The fan and motor of an air conditioner lie in three open half-round cradles, cushioned by rubber rings 34 mm across and 8 wide, each with a 38 mm shoulder on one side. Design the part that closes a cradle over its ring. The cradle's bore is 33.2 mm, and the ring wants the same squeeze all round so that it neither turns nor hums. Beside each cradle two pillars end level with the shaft's axis, 27 mm above and below it, with pilot holes for 3.5 mm screws. Carton shocks of 20 g can throw 180 N against one of these parts. The fan runs for hours a day. The same part serves all three places, so we need 600,000 a year.

An arch with two ears does the job. Its inside radius is 16.6 mm, the same as the cradle's, so the rubber is squeezed 0.4 mm all round. The ears land flat on the pillars, which sets the squeeze without any skill with the screwdriver.

The arch is 8 mm wide, to cover the ring's seat without riding on the shoulder. Arch and ears are 3 mm thick. Under 180 N each ear carries 90 N, 7.4 mm from its screw to the arch: 666 N·mm on a section of 12 mm³, or 56 MPa where the ear meets the arch. Plain PP would yield, so it has 30% glass. That alone isn't enough: a sharp corner between each ear's top and the arch would about double the stress there to 110 MPa, and this grade breaks at about 80. Both corners therefore have a radius of 1.5 mm, which brings the peak down to about 70 MPa and stays clear of the screw heads.

The holes are 3.9 mm across, 54 apart, and the part is 64 mm long. It is injection moulded with the core forming the arch, and gated at the end of one ear.

CAD program (CadQuery, mm):

```python
"""Retainer. The shaft's axis is X; +Y is up in the air conditioner, and +Z points out of the cradle."""

import cadquery as cq

DRAFT = 0.6
CLEAR = 3.9
MOUNT_D = 34
MOUNT_W = 8
SQUEEZE = 0.4
STRAP_Z = 27
CORNER = 1.5

r = MOUNT_D / 2 - SQUEEZE

# A block that narrows by the draft toward +Z.
block = cq.Workplane("XY").rect(MOUNT_W, 100).extrude(r + 5, taper=DRAFT)

ears = cq.Workplane("YZ").rect(2 * STRAP_Z + 10, 2 * 3).extrude(MOUNT_W, both=True)
bore = cq.Workplane("YZ").circle(r).extrude(MOUNT_W + 1, both=True)
holes = (
    cq.Workplane("XY")
    .pushPoints([(0, -STRAP_Z), (0, STRAP_Z)])
    .circle(CLEAR / 2)
    .extrude(r, both=True)
)

strap = (
    cq.Workplane("YZ")
    .circle(r + 3)
    .extrude(MOUNT_W, both=True)
    .union(ears)
    .cut(bore)
    .intersect(block)
    .cut(holes)
)

# A shock pulls hardest in the two corners between the ears' tops and the arch.
corners = cq.selectors.BoxSelector((-MOUNT_W, -r - 3, 2), (MOUNT_W, r + 3, 4))

result = strap.edges(corners).fillet(CORNER)
```
